A robot's head is a flat plate whose upper corners slope at 45°. It needs an ear at each slope, 1,000 ears a year in all, and one part should serve left and right. The ear lies against the back of the head plate. It is held by two M3 screws 9.9 mm apart, in a line parallel to the slope and 6 mm inside its edge. These two holes are diagonal neighbours on our 7 mm square grid, whose rows run level and upright. The ear should show at least 15 mm beyond the slope. With the head held, a child may push its outer edge with 10 N, from the front or from behind. Learners also use the ear as a small plate in other models, so give it spare holes on the grid. It is for indoor use, and no mould can be paid for.

One ear fits both sides if it is symmetrical about its diagonal, because a quarter turn then makes the other ear. So I start from a 33 mm square and cut its outer corner by 16 mm. The cut edge runs parallel to the head's slope, 18.7 mm outside it.

The part is laser-cut from 3 mm acrylic. A 10 N push on the cut edge acts 24.7 mm from the screws. Through both screw holes the ear has 21.2 − 2 × 3.3 = 14.6 mm of material, so the stress is 247 / (14.6 × 3² / 6) = 11 MPa, far below breaking.

Fifteen holes of 3.3 mm fill the 7 mm grid, four by four without the cut corner. The outermost centres lie 4 mm from the two long edges. The two holes next to the inner corner hole take the screws. Corners are rounded to 2.5 mm.

CAD program (OpenSCAD, mm):

```openscad
// Ear.

$fn = 96;

PITCH = 7;
HOLE_D = 3.3;
TRIM_T = 3;  // thickness of the acrylic sheet
CORNER_R = 2.5;
EAR_SIDE = 33;
EAR_CUT = 16;
EAR_MARGIN = 4;
EAR_HOLES = 4;
EAR_FAR = EAR_SIDE - EAR_MARGIN;
EAR_OUTLINE = [
    [-EAR_MARGIN, -EAR_MARGIN],
    [EAR_FAR, -EAR_MARGIN],
    [EAR_FAR, EAR_FAR - EAR_CUT],
    [EAR_FAR - EAR_CUT, EAR_FAR],
    [-EAR_MARGIN, EAR_FAR]
];
EAR_HOLE_SPOTS = [
    for (j = [0 : EAR_HOLES - 1], i = [0 : EAR_HOLES - 1])
        if (i + j < 2 * (EAR_HOLES - 1)) [i * PITCH, j * PITCH]
];

module plate(outline, holes, thickness) {
    linear_extrude(height = thickness)
        difference() {
            offset(r = CORNER_R)
                offset(delta = -CORNER_R)
                    polygon(outline);
            for (spot = holes)
                translate(spot)
                    circle(d = HOLE_D);
        }
}

plate(EAR_OUTLINE, EAR_HOLE_SPOTS, TRIM_T);
```
